- Carries 6 A continuously, 250 V AC, from a spring wire clamp to a relay contact. Rise 45 K at most; 500,000 a year.
- Datum: a point on the terminal's top face. x runs level toward the relay, z up. For the clamp, u runs outward and 20 degrees down, v at right angles to it, up the wire. Depth y is from the base's closed side; the bar lies on a floor at y 0.8, under a cover at y 5.4.
- Clamp spring, y 1.5 to 5.3: its tail pushes on u -1.9 between v -12.8 and -15.3. Its edge pushes the wire onto u 7.7, from v -13 down to -15. Force 3 to 8 N; both must be taken in this bar.
- Wire: comes down at u 5.5 to 7.7.
- Test probe, 2 mm: arrives at u 9.3 to 11.45, v -8.9, y 1.85.
- Relay contact leaves, 1.6 wide: welded on at x 25.29, z 0 to 2.4, y 1.6.
- Neighbouring relay pins: 5.04 to each side.

Current asks for copper, and the spring asks for two faces 9.6 apart in one piece, so that no plastic carries the force. I stamp the bar from 0.8 copper ETP, which fills the step from the floor to the weld face, and tin it.

The flat web is 2.2 wide, or 1.76 mm². It runs under the clamp, parallel to the terminal's top, then turns straight up to the relay contact. Over some 39 mm that is 0.39 milliohm, or 14 mW at 6 A. At 2.2 wide it also leaves 2.8 to the next bar if that is as wide.

A short riser carries the seat flange, 2.5 wide. The anvil folds up from the web's outer end on a root 2.2 wide, then runs up along the wire and widens to 3.8, the full width of the spring. Its top bends outward, which leads the wire in, and runs on as the tab that the probe touches.

Seat and anvil fold up the same way with 0.65 inside radii, after the lead-in is bent, so a progressive die can do it all.

The model, in OpenSCAD:

```openscad
// Bar 11, placed in the whole base: the brief's datum lies at x -24.55, z 46.4 here; y is the same.

$fn = 96;

WIDTH = 6.2;
WALL = 0.8;
PLAY = 0.1;
SEAT = WIDTH - WALL;
PIN_X = -4.3 + 5.04;
TOP_STEP = [-15.3, 58];
STEP_OUT = 9.25;
STEP_DOWN = 11.6;
TILT = 20;
FLOOR = 1.4;
ROOF = -8.8;
ANVIL = 7.7;
BACK = -1.9;
SEAT_V = -12.8;
TAIL_V = -15.3;
BAR_T = 0.8;
BAR_W = 2.2;
BAR_R = 0.65;
CORNER = 0.4;
BAR_TOP = WALL + BAR_T;
BEND_OUT = BAR_R + BAR_T / 2;
RUN_V = -17.1;
RISER_U = -4.85;
ANVIL_Y = [FLOOR + PLAY, SEAT - PLAY];
ANVIL_V = -15.2;
SEAT_END = 4.8;
TAB_V = ROOF - PLAY - BAR_T / 2;  // the anvil's lead-in runs on as the test tab
TAB_U = [10, 11.2];
TAB_Y = [WALL + PLAY, 2.9];
LAP_Z = 46.4;
LAP = 2.4;

STEP = TOP_STEP - [STEP_OUT, STEP_DOWN];  // the terminal's origin, as (x, z)
eps = 0.01;

function unit(v) = v / norm(v);

// An (x, z) as the terminal's (u, v).
function to_step(p) =
    let (d = p - STEP)
    [-d.x * cos(TILT) - d.y * sin(TILT), -d.x * sin(TILT) + d.y * cos(TILT)];

// Puts a part drawn in the terminal's (u, y, v) on its step.
module on_step() {
    translate([STEP.x, 0, STEP.y])
        rotate([0, -TILT, 0])
            mirror([1, 0, 0])
                children();
}

// A strip along a centre line with one bend; radius is that inside the bend.
module band(line, width, radius) {
    a = line[0];
    p = line[1];
    b = line[2];
    way_a = unit(p - a);
    way_b = unit(b - p);
    turn = sign(cross(way_a, way_b));
    in_a = turn * [-way_a.y, way_a.x];
    in_b = turn * [-way_b.y, way_b.x];
    angle = acos(way_a * way_b);
    middle = radius + width / 2;
    centre = p - way_a * middle * tan(angle / 2) + in_a * middle;
    start = atan2(-in_a.y, -in_a.x);
    steps = ceil($fn / 4);

    inner = [for (i = [0:steps])
        let (t = start + turn * angle * i / steps)
        centre + radius * [cos(t), sin(t)]];
    outer = [for (i = [steps:-1:0])
        let (t = start + turn * angle * i / steps)
        centre + (radius + width) * [cos(t), sin(t)]];

    polygon(concat(
        [a + in_a * width / 2], inner, [b + in_b * width / 2],
        [b - in_b * width / 2], outer, [a - in_a * width / 2]));
}

// Extrudes a side view from y0 to y1.
module across(y0, y1) {
    translate([0, y1, 0])
        rotate([90, 0, 0])
            linear_extrude(y1 - y0)
                children();
}

// The bar's centre line: inward under the clamp, parallel to the step, and then up to the relay contact
module run() {
    bend_u = (STEP.x - PIN_X - RUN_V * sin(TILT)) / cos(TILT);
    band([[ANVIL - BAR_R, RUN_V], [bend_u, RUN_V], to_step([PIN_X, LAP_Z + LAP])],
         BAR_W, CORNER);
}

// The riser that carries the spring's seat
module riser() {
    u0 = RISER_U - BAR_W / 2;
    u1 = RISER_U + BAR_W / 2;
    hull() {
        translate([u0, RUN_V])
            square([BAR_W, SEAT_V - CORNER - RUN_V]);
        translate([u0 + CORNER, SEAT_V - CORNER])
            circle(CORNER);
        translate([u1 - CORNER, SEAT_V - CORNER])
            square(CORNER);
    }
}

// What is bent off the web, from the middle of its root to the y of its end.
module flap(root, width, end) {
    y = WALL + BAR_T / 2;
    translate([root.x, 0, root.y])
        linear_extrude(width, center = true)
            band([[-BAR_R, y], [BEND_OUT, y], [BEND_OUT, end]], BAR_T, BAR_R);
}

// The anvil's neck, its face with the lead-in, and the test tab
module anvil() {
    u = ANVIL + BAR_T / 2;

    across(BAR_TOP + BAR_R, ANVIL_Y[1])
        translate([ANVIL, RUN_V])
            square([BAR_T, ANVIL_V - RUN_V + eps]);

    across(ANVIL_Y[0], ANVIL_Y[1])
        band([[u, ANVIL_V], [u, TAB_V], [TAB_U[0], TAB_V]], BAR_T, BAR_R);

    across(TAB_Y[0], TAB_Y[1])
        translate([TAB_U[0], TAB_V - BAR_T / 2])
            square([TAB_U[1] - TAB_U[0], BAR_T]);

    // the tab's root, within the lead-in
    across(ANVIL_Y[0], TAB_Y[1])
        translate([TAB_U[0] - BAR_T / 2, TAB_V - BAR_T / 2])
            square([TAB_U[1] - TAB_U[0] + BAR_T / 2, BAR_T]);
}

on_step()
    union() {
        across(WALL, BAR_TOP) {
            run();
            riser();
        }
        flap([BACK - BAR_T - BAR_R, (SEAT_V + TAIL_V) / 2], SEAT_V - TAIL_V, SEAT_END);
        flap([ANVIL - BAR_R, RUN_V], BAR_W, ANVIL_Y[1]);
        anvil();
    }
```
